The outer shell of a robotic mower floats on its chassis, so that sensors can feel knocks and lifting. Positions: x back from the wheel axle, y from the midline, heights above ground, in mm.

- It stands on four rubber posts, 20 across with tops at 195, at (−304, ±88) and (151, ±124). A steel pin slides in each and holds it down: shoulder at 195, then a spigot 7.5 across and 3 high, tapped M5.
- It holds three 12 × 4 magnets, undersides at 184, at (−266, 0) and (62, ±116).
- It moves 10 level and 8 up, clear of wheels 224 across, centred at x = 0, height 112.
- A control flap 156 wide, from x = −66 to 182, must open through it.
- Dock contacts must reach plates at x = −335, y ±15 to ±63, heights 152 to 186.
- Bumper strips are screwed along its lower edge.
- A badge 41 long, 82 wide and 2 thick is glued into its roof at (−311, 0), where the roof slopes 12.8° down to the nose.
- One hand at the tail lifts the whole 10 kg mower.
- Room: 670 × 480 × 300. Sun and rain.
- Needed: 30,000 a year.

A large, coloured shell that lives in the sun and is made 30,000 times a year is an injection moulding in ASA. The wall is 3.2, and the broad faces are crowned, which stiffens them without ribs.

At each pin a well 15 across ends in a floor 3 thick. The pin's spigot passes through it, so the screw tightens on steel instead of crushing plastic. Tubes hang from the roof to hold the magnets at 184.

The opening for the flap is a pointed arch with 4° of draft. At the tail it drops to a sloping sill, which the hand grips from below. The sill's front edge, which the fingers wrap, is rounded to 1.5, as a sharp corner of 42° would dig into them under the mower's 98 N. The wheel arches peak at 232, 8 above the tyres.

The charging port is a lens 137 wide that flares outward to guide the contacts. It faces forward, so it needs the mould's one slide. Bosses for the strips' screws are cored, to keep thick plastic off the visible skirt.

The part in build123d (millimetres):

```python
"""Hood."""

import functools
import math
from build123d import *

WALL = 3
DRAFT = 0.7  # degrees, the default of block and web; every call here gives its own
PILOT = 3.3
BOSS = 9
CROWN = 350  # radius of the hood's plain faces
HOOD_ROWS = [
    ((-88, 0, 254), (-141, 0, 259), (-253, 0, 227), (-265, 0, 221), (-353, 0, 202, 16), ..., (-374, 0, 131), (-382, 0, 125), (-386, 0, 60)),
    ((-86, 5, 254), (-133, 12, 261), (-250, 37, 227), (-261, 39, 221), (-351, 52, 200, 16), ..., (-373, 51, 131), (-381, 52, 125), (-385, 54, 60)),
    ((-81, 12, 254), (-124, 25, 263), (-242, 68, 226), (-252, 71, 220), (-346, 94, 196, 14), ..., (-367, 98, 133), (-375, 100, 126), (-380, 104, 60)),
    ((-76, 17, 255), (-114, 36, 265), (-235, 84, 225), (-244, 88, 219), (-340, 116, 193, 9), (-344, 122, 178), (-347, 127, 164), (-353, 135, 135), (-359, 139, 128), (-365, 145, 60)),
    ((-70, 23, 256), (-105, 46, 266), (-229, 90, 226), (-238, 95, 219), (-328, 123, 198, 5), (-334, 134, 181), (-331, 154, 167), (-327, 164, 138), (-331, 170, 131), (-337, 177, 60)),
    ((-63, 28, 256), (-96, 56, 267), (-221, 94, 228), (-229, 100, 220), (-298, 124, 206), (-296, 137, 189), (-293, 174, 163), (-285, 182, 144), (-287, 189, 137), (-293, 196, 60)),
    ((-55, 33, 257), (-86, 66, 268), (-207, 100, 233), (-213, 106, 222), (-250, 128, 214), (-245, 142, 194), (-241, 184, 166), (-238, 192, 149), (-239, 199, 142), (-243, 207, 60)),
    ((-46, 38, 257), (-74, 75, 269), (-186, 107, 239), (-191, 112, 224), (-205, 133, 218), (-201, 146, 197), (-199, 186, 171), (-196, 195, 152), (-196, 202, 145), (-200, 211, 60)),
    ((-37, 43, 257), (-61, 83, 269), (-163, 113, 245), (-167, 118, 225), (-174, 136, 221), (-172, 148, 199), (-174, 186, 175), (-175, 195, 152), (-173, 203, 145), (-176, 212, 60)),
    ((-28, 49, 257), (-48, 91, 270), (-142, 118, 250), (-146, 123, 226), (-149, 138, 222), (-150, 148, 204), (-154, 184, 181), (-163, 194, 164), (-165, 202, 155), (-160, 213, 60)),
    ((-17, 54, 257), (-34, 98, 270), (-117, 123, 256), (-121, 129, 228), (-125, 141, 223), (-128, 150, 215), (-133, 175, 201), (-141, 188, 192), (-146, 199, 184), (-140, 213, 60)),
    ((-3, 59, 256), (-16, 106, 271), (-88, 128, 260), (-92, 134, 236), ..., (-113, 196, 211), (-108, 213, 60)),
    ((13, 64, 256), (4, 113, 271), (-51, 135, 264), (-54, 140, 249), ..., (-70, 194, 234), (-67, 213, 60)),
    ((32, 69, 255), (29, 120, 271), (-9, 142, 267), (-12, 146, 258), ..., (-22, 193, 247, 6), (-24, 212, 60)),
    ((56, 75, 253), (57, 125, 269), (35, 149, 266), (32, 153, 255), ..., (22, 193, 247, 6), (21, 211, 60)),
    ((82, 79, 250), (88, 128, 266), (78, 155, 261), (76, 160, 237), ..., (68, 194, 233, 6), (63, 209, 60)),
    ((106, 82, 246), (116, 130, 260), (114, 160, 254, 7), (115, 167, 206), ..., (110, 195, 201, 6), (102, 206, 60)),
    ((124, 82, 243), (137, 131, 255), (138, 161, 249, 8), (142, 172, 175), ..., (141, 194, 170, 6), (137, 202, 60)),
    ((135, 79, 241), (148, 129, 251), (154, 153, 247, 8), (162, 170, 156), ..., (165, 187, 150, 6), (167, 195, 60)),
    ((140, 74, 240), (155, 122, 247), (166, 137, 245, 7), (179, 152, 152), ..., (187, 161, 143), (192, 170, 60)),
    ((143, 58, 238), (160, 98, 243), (173, 106, 242), (190, 115, 151), ..., (200, 120, 140), (206, 126, 60)),
    ((146, 31, 237), (164, 53, 240), (178, 59, 240), (197, 62, 151), ..., (206, 63, 139), (210, 66, 60)),
    ((147, 0, 237), (165, 0, 240), (180, 0, 240), (199, 0, 151), ..., (208, 0, 139), (212, 0, 60)),
]
HOOD_BLENDS = (0, 2, 5, 3, 4, 4, 3, 2, 5, 0)
HOOD_CROWNS = (math.inf, CROWN, math.inf, 2 * CROWN, CROWN, CROWN, CROWN, CROWN, math.inf)
HOOD_WALL = 3.2
FRONT_SEAM = ((-400, 101), (-330, 113), (-240, 121), (-130, 120))  # x, z: where hood and front strip meet
ARCH = ((-130, 120), (-96, 190), (0, 232), (80, 204), (122, 148))
REAR_SEAM = ((122, 148), (225, 108))
OPENING = ((-106, 1), (-88, 25), (-58, 53), (-14, 79), (45, 97), (110, 105), (170, 107), (240, 107))  # control points, at the top
OPENING_Z, OPENING_DRAFT = 260, 4
LIP_FOOT = ((-130, 252), (157, 222))  # x, z: lower edge of the opening's lip
SILL, SILL_SLOPE, SILL_X, SILL_R = (199, 155), 1.15, 184, 700
SILL_ROUND = 1.5  # on the sill's front edge, which the fingers wrap
PORT_Z, PORT_W, PORT_UP, PORT_DOWN, PORT_BEVEL = 167, 137, 19, 25, 9
BADGE_AT = (-311, 0, 211.6)
BADGE_TILT = 12.8
BADGE_L = 41
BADGE_W = 82
BADGE_GAP = 0.8
POSTS = ((-304, 88), (151, 124))
POST_TOP = 195
POST_WELL_D = 15
LIFT_SPIGOT = 7.5
MAGNET_X, LIFT_AT, MAGNET_Z, MAGNET_D, MAGNET_H, MAGNET_TUBE = -266, (62, 116), 184, 12, 4, 16  # a magnet in the nose and one in each rear shoulder
HOOD_MAGNETS = ((MAGNET_X, 0), LIFT_AT)
FRONT_EARS, REAR_EARS, EAR_IN = (0.9, 3.2, 5.4, 7.5), (17.8, 19.3, 21.2), 10  # by rib of the hood


def tan(degrees):
    return math.tan(math.radians(degrees))


def polar(radius, degrees):
    return radius * math.cos(math.radians(degrees)), radius * math.sin(math.radians(degrees))


def oblong(length, width, radius, x=0):
    return (x - length / 2, width / 2, radius), (x + length / 2, width / 2, radius)


def outline(plan, z=0, grow=0):
    """A plan's outline at height z, both halves, moved outward by grow."""
    ring = [*plan, *((x, -y, r) for x, y, r in reversed(plan) if y)]
    arcs = []
    for before, (x, y, radius), after in zip(ring[-1:] + ring[:-1], ring, ring[1:] + ring[:1]):
        m, n = Vector(before[1] - y, x - before[0]).normalized(), Vector(y - after[1], after[0] - x).normalized()
        side = 1 if m.cross(n).Z < 0 else -1
        radius = side * max(radius + side * grow, 0.4)
        centre = Vector(x, y, z) + (m + n) * (grow - radius) / (1 + m.dot(n))
        arcs.append([centre + way * radius for way in (m, (m + n).normalized(), n)])
    return Wire([edge for arc, following in zip(arcs, arcs[1:] + arcs[:1]) for edge in (Edge.make_three_point_arc(*arc), Edge.make_line(arc[2], following[0]))])


def block(plan, z0, z1, grow=0, draft=DRAFT):
    """A plan raised or sunk from z0 to z1, narrowing by its draft."""
    if not draft:
        return Solid.extrude(Face(outline(plan, z0, grow)), (0, 0, z1 - z0))
    return Solid.make_loft([outline(plan, z0, grow), outline(plan, z1, grow - abs(z1 - z0) * tan(draft))], ruled=True)


def peg(d, z0, z1, draft=0):
    """A round of diameter d at z0 that narrows by its draft toward z1."""
    plane = Plane((0, 0, z0), x_dir=(0.8, 0.6, 0), z_dir=(0, 0, z1 - z0))
    if not draft:
        return Solid.make_cylinder(d / 2, abs(z1 - z0), plane)
    return Solid.make_cone(d / 2, d / 2 - abs(z1 - z0) * tan(draft), abs(z1 - z0), plane)


def web(a, b, z0, z1, thickness=2.4, draft=DRAFT):
    """A rib from a to b that stands on z0."""
    a, b = Vector(a), Vector(b)
    along = (b - a).normalized()
    across = Vector(-along.Y, along.X)
    ends = [Wire.make_polygon([p + across * side * (thickness / 2 - lean) + along * way * lean + Vector(0, 0, z) for p, way, side in ((a, 1, 1), (b, -1, 1), (b, -1, -1), (a, 1, -1))])
            for z, lean in ((z0, 0), (z1, abs(z1 - z0) * tan(draft)))]
    return Solid.make_loft(ends, ruled=True)


def across(*runs, y0=-260, y1=260):
    """A side profile carried across the mower. Each run of x, z points is one curve; straight lines join the runs."""
    runs = [[Vector(x, y0, z) for x, z in run] for run in runs]
    edges = []
    for run, following in zip(runs, runs[1:] + runs[:1]):
        if len(run) > 1:
            edges.append(Edge.make_spline(run) if len(run) > 2 else Edge.make_line(*run))
        if (run[-1] - following[0]).length > 0.01:
            edges.append(Edge.make_line(run[-1], following[0]))
    return Solid.extrude(Face(Wire(edges)), (0, y1 - y0, 0))


def wedge(*points, y0=-260, y1=260):
    return across(*([p] for p in points), y0=y0, y1=y1)


def at(places, shape):
    return [shape.moved(place if isinstance(place, Location) else Location(place)) for place in places]


def whole(half):
    """A right half and its mirror image as one solid."""
    faces = [face for face in half.faces() if face.center().Y > 0.01]
    return Solid(Shell(faces + [face.mirror(Plane.XZ) for face in faces]))


def filled(row):
    """A row's corners with their blends; those that ... stands for lie on one crowned face."""
    if ... in row:
        k, count = row.index(...), len(HOOD_BLENDS) - len(row) + 1
        a, way = Vector(row[k - 1][:3]), Vector(row[k + 1][:3]) - Vector(row[k - 1][:3])
        up = way.cross(Vector(0, 0, 1).cross(way)).normalized() * way.length ** 2 / (2 * CROWN)
        row = (*row[:k], *(tuple(a + way * t + up * t * (1 - t)) for t in (0.25 + 0.25 * i / (count - 1) for i in range(count))), *row[k + 1:])
    return [(*corner, blend)[:4] for corner, blend in zip(row, HOOD_BLENDS)]


@functools.cache
def hood_net():
    rows = [filled(row) for row in HOOD_ROWS]
    left = lambda row: [(x, -y, z, blend) for x, y, z, blend in row]
    return [left(rows[1]), *rows, left(rows[-2]), left(rows[-3])]


def rib(u, depth=0):
    """Control points of the skin's section at rib u, depth under the surface: crowned faces and the blends between them, in turn."""
    near, t = hood_net()[int(u):int(u) + 4], u % 1
    mix = lambda *weights: [[sum(w * row[i][c] for w, row in zip(weights, near)) / 6 for c in range(4)] for i in range(len(HOOD_BLENDS))]
    here = mix((1 - t) ** 3, 3 * t ** 3 - 6 * t * t + 4, -3 * t ** 3 + 3 * t * t + 3 * t + 1, t ** 3)
    along = [Vector(p[:3]).normalized() for p in mix(-(1 - t) ** 2, 3 * t * t - 4 * t, -3 * t * t + 2 * t + 1, t * t)]
    corner, faces, points = [Vector(p[:3]) for p in here], [], []
    for i, crown in enumerate(HOOD_CROWNS):
        out = (along[i] + along[i + 1]).normalized().cross(corner[i + 1] - corner[i])
        middle, ends = (corner[i] + corner[i + 1]) / 2 + out * out.length / (4 * crown), []
        for k, sign in ((i, 1), (i + 1, -1)):
            normal, blend = along[k].cross(middle - corner[k]) * sign, here[k][3]
            ends.append((corner[k] + (middle - corner[k]) * blend / math.hypot(normal.length, blend / 0.85), normal.normalized()))
        faces.append((ends[0], middle, ends[1]))
    mitre = lambda p, m, n: p - (m + n) * depth / (1 + m.dot(n))
    for i, ((a, m), middle, (b, n)) in enumerate(faces):
        points += [a - m * depth, mitre(middle, m, n), b - n * depth]
        if i + 1 < len(faces):
            points.append(mitre(corner[i + 1], n, faces[i + 1][0][1]))
    return points


def ribs(first=0, last=len(HOOD_ROWS) - 1):
    return [k / 3 for k in range(3 * first, 3 * last + 1)]


def on_skirt(u, z, depth=0):
    top, _, hem = rib(u, depth)[-3:]
    return hem + (top - hem) * (z - hem.Z) / (top.Z - hem.Z)


@functools.cache
def skin(depth):
    """The right half of the hood's body, depth under its surface."""
    sections, floor = [], 50 - depth
    for u in ribs():
        p = rib(u, depth)
        p[0], p[-1] = p[0] + (p[0] - p[1]).normalized() * depth, on_skirt(u, floor, depth)
        foot = Vector(p[0].X, p[0].Y, floor)
        sections.append(Wire([*(Edge.make_bezier(*p[i:i + 3]) for i in range(0, len(p) - 1, 2)), Edge.make_line(p[-1], foot), Edge.make_line(foot, p[0])]))
    return Solid.make_loft(sections)


def on_skin(start, way):
    """Where a ray from outside meets the hood."""
    return skin(0).find_intersection_points(Axis(start, way))[0][0]


def opening(grow):
    """The pointed arch of the opening, with its draft, open toward the tail."""
    ring = [Vector(x, -y) for x, y in reversed(OPENING)] + [Vector(p) for p in OPENING]
    ways = [(b - a).normalized() for a, b in zip(ring, ring[1:])]
    sections = []
    for z in (120 - grow, 290 + grow):
        out = grow + (z - OPENING_Z) * tan(OPENING_DRAFT)
        points = [p + Vector(-(a + b).Y, (a + b).X) * out / (1 + a.dot(b)) + Vector(0, 0, z) for p, a, b in zip(ring, ways[:1] + ways, ways + ways[-1:])]
        points = [Vector(p.X, math.copysign(max(p.Y * math.copysign(1, q.Y), 0.5), q.Y), z) for p, q in zip(points, ring)]
        curve = Edge.make_bspline(points, [0, 0, *range(len(points) - 1), *[len(points) - 2] * 2], 2)
        sections.append(Wire([curve, Edge.make_line(points[-1], points[0])]))
    return Solid.make_loft(sections, ruled=True)


def sill_z(x, depth=0):
    return SILL[1] + (SILL[0] - x) * SILL_SLOPE - depth * math.hypot(1, SILL_SLOPE)


def above_lip():
    """All that lies over the lower edge of the lip and the underside of the sill."""
    return wedge((LIP_FOOT[0][0], 300), *LIP_FOOT, (166, sill_z(166, HOOD_WALL)), (222, sill_z(222, HOOD_WALL)), (250, 125), (250, 300))


def well():
    """The opening, down to the sloping sill."""
    with BuildPart() as sill:
        add(wedge((165, sill_z(165)), (221, sill_z(221)), (260, 130), (260, 100), (165, 100), y0=-130, y1=130))
        with Locations((SILL_X - SILL_R, 0)):
            add(peg(2 * (SILL_R - 80 * tan(1)), 90, 210, -1), mode=Mode.SUBTRACT)  # one cone, of radius SILL_R at 170, so that no seam crosses the rounding
        fillet([edge for edge in sill.edges() if min(v.Z for v in edge.vertices()) > SILL[1]], SILL_ROUND)
    return opening(0) - sill.part


def below_hem(drop=0):
    """All that lies under the hood's lower edge and in its wheel arches."""
    return across(*([(x, z - drop) for x, z in run] for run in (FRONT_SEAM, ARCH, REAR_SEAM)), [(280, REAR_SEAM[1][1] - drop)], [(280, 20)], [(-460, 20)], [(-460, FRONT_SEAM[0][1] - drop)])


def seam_z(x):
    run = FRONT_SEAM if x < 0 else REAR_SEAM
    (x0, z0), (x1, z1) = next(pair for pair in zip(run, run[1:]) if x <= pair[1][0])
    return z0 + (z1 - z0) * (x - x0) / (x1 - x0)


def ear(u):
    """Where a strip's ear meets its boss in the hood; x points out at the skirt."""
    z = round(seam_z(on_skirt(u, 120).X + 6 * (u > 11)) - 2, 1)
    along = (on_skirt(u + 0.05, z) - on_skirt(u, z)).normalized()
    out = Vector(-along.Y, along.X)
    return Location(on_skirt(u, z) - out * (EAR_IN + 2), (0, 0, math.degrees(math.atan2(out.Y, out.X))))


def ear_boss(u):
    """A screw boss with its rib to the wall"""
    return (peg(BOSS - 0.6, 0, 75, -0.55) + web((0, 0), (EAR_IN + 0.5, 0), 5, 74, 1.6, -0.55)).moved(ear(u))


def ear_pilot(u):
    """Cored up to where the boss meets the wall."""
    place = ear(u)
    roof = min(point.Z for point, _ in skin(HOOD_WALL).find_intersection_points(Axis((place * Pos(0.8, 0, 0)).position, (0, 0, 1))) if point.Z > place.position.Z)
    return peg(PILOT + 0.1, -1, roof - place.position.Z + 0.5, 0.55).moved(place)


def port():
    """The lens-shaped charging port with its bevel, right half."""
    def lens(grow, depth=None, x=None):
        points = []
        for k in range(13):
            y, z = polar(1, 90 - 15 * k)
            y, z = y * (PORT_W / 2 + grow), PORT_Z + z * (0.7 + 0.3 * abs(z)) * ((PORT_UP if z > 0 else PORT_DOWN) + grow)
            points.append(Vector(x if depth is None else on_skin((-450, max(y, 0.5), z), (1, 0, 0)).X + depth, y, z))
        first, last = points[0] - Vector(0, 5, 0), points[-1] - Vector(0, 5, 0)
        return Wire([Edge.make_spline([first, *points[1:-1], last], [(0, 1, 0), (0, -1, 0)], parameters=list(range(13))), Edge.make_line(last, first)])
    return Solid.make_loft([lens(PORT_BEVEL + 3, x=-450), lens(PORT_BEVEL, -0.4), lens(0, 2.1), lens(-0.4, x=-345)], ruled=True)


BADGE_PLACE = Location(BADGE_AT, (0, -BADGE_TILT, 0)) * Location((0, 0, -1.5))


def hood_recesses():
    """Screw wells and the badge's pocket, right half."""
    pocket = Solid.extrude(Face(outline(oblong(BADGE_L, BADGE_W, 1), grow=BADGE_GAP)).moved(BADGE_PLACE), (0, 0, 12))
    return [pocket, *((peg(POST_WELL_D, POST_TOP + WALL, 270, -1.5) + peg(LIFT_SPIGOT + 0.3, POST_TOP - 0.5, POST_TOP + WALL + 1)).moved(Location(p)) for p in POSTS)]


def magnet_tubes():
    return at(HOOD_MAGNETS, peg(MAGNET_TUBE, MAGNET_Z, 280, -0.55))


@functools.cache
def hood_room():
    """The hollow under the hood, between its lip and bosses, right half."""
    with BuildPart() as room:
        add(skin(HOOD_WALL))
        add(opening(HOOD_WALL) & above_lip(), mode=Mode.SUBTRACT)
        with Locations(*POSTS):
            add(peg(POST_WELL_D + 2 * WALL, POST_TOP, 280, -1.5), mode=Mode.SUBTRACT)
        add(block(oblong(BADGE_L, BADGE_W, 1), -2.6, 6, WALL, -20).moved(BADGE_PLACE), mode=Mode.SUBTRACT)
        add(magnet_tubes(), mode=Mode.SUBTRACT)
    return room.part


def magnet_pocket(foot, roof):
    """A magnet's seat, and the core of the tube above it."""
    return peg(MAGNET_D + 0.1, foot - 1, foot + MAGNET_H) + peg(MAGNET_D - 0.6, foot, roof, 0.55)


def hood_half():
    ears = FRONT_EARS + REAR_EARS
    bosses = [ear_boss(u) for u in ears]
    half = skin(0) - (hood_room() - bosses) - (below_hem() - bosses - magnet_tubes()) - well() - port()
    pockets = [magnet_pocket(MAGNET_Z, on_skin((x, y + 1, 300), (0, 0, -1)).Z - HOOD_WALL - 1.5).moved(Location((x, y))) for x, y in HOOD_MAGNETS]
    return half - hood_recesses() - pockets - [ear_pilot(u) for u in ears]


with BuildPart() as hood:
    add(whole(hood_half()))

result = hood.part
```
